In a gripper's finger holder, M3 bolts pull two aluminium side plates together with 500 N each. The plates have 3.2 mm holes and must stay 15 mm apart. This part keeps them there.

It works in two places. In one it passes through the root of a soft plastic finger, in a hole that is 4.8 mm at the mouths and narrows to about 4.3 mm inside; it should stay put there while the finger is fitted. In the other it swings past a fixed post with a 3.5 mm nose radius, on centres 6.1 mm apart, and must not touch. Juice gets in. Six per gripper make 6,000 a year.

The post leaves room for a radius of 2.6 mm and the bolt needs a bore of 3.2 mm, so the wall is thin and the material has to be strong. Drawn 304 stainless tube suits this and stands up to juice. It is parted off, faced to 15 mm and chamfered.

I choose 4.5 mm outside. That clears the post by 0.35 mm, enters the finger's hole easily at the mouth and is gripped by its waist. The wall is 0.65 mm.

The ends have small chamfers of 0.2 mm to lead the sleeve in. They leave a bearing face from 3.2 to 4.1 mm, or 5.2 mm². The bolt's 500 N gives 97 MPa there, which both the sleeve and the aluminium plate can take.

The model, in build123d:

```python
"""Spacer sleeve. Two carry the finger and keep the bolts from crushing its root; the third keeps the outer bolt from bending the side plates."""

from build123d import *

THIN_LEAD_IN = 0.2
M3_CLEAR = 3.2
HOLDER_GAP = 15  # between the side plates
SPACER_D = 4.5


def mouths(builder, *diameters):
    """The round edges of these diameters."""
    return builder.edges().filter_by(GeomType.CIRCLE).filter_by(lambda edge: any(abs(2 * edge.radius - d) < 0.001 for d in diameters))


with BuildPart() as sleeve:
    with BuildSketch():
        Circle(SPACER_D / 2)
        Circle(M3_CLEAR / 2, mode=Mode.SUBTRACT)
    extrude(amount=HOLDER_GAP / 2, both=True)
    chamfer(mouths(sleeve, SPACER_D), THIN_LEAD_IN)

result = sleeve.part
```
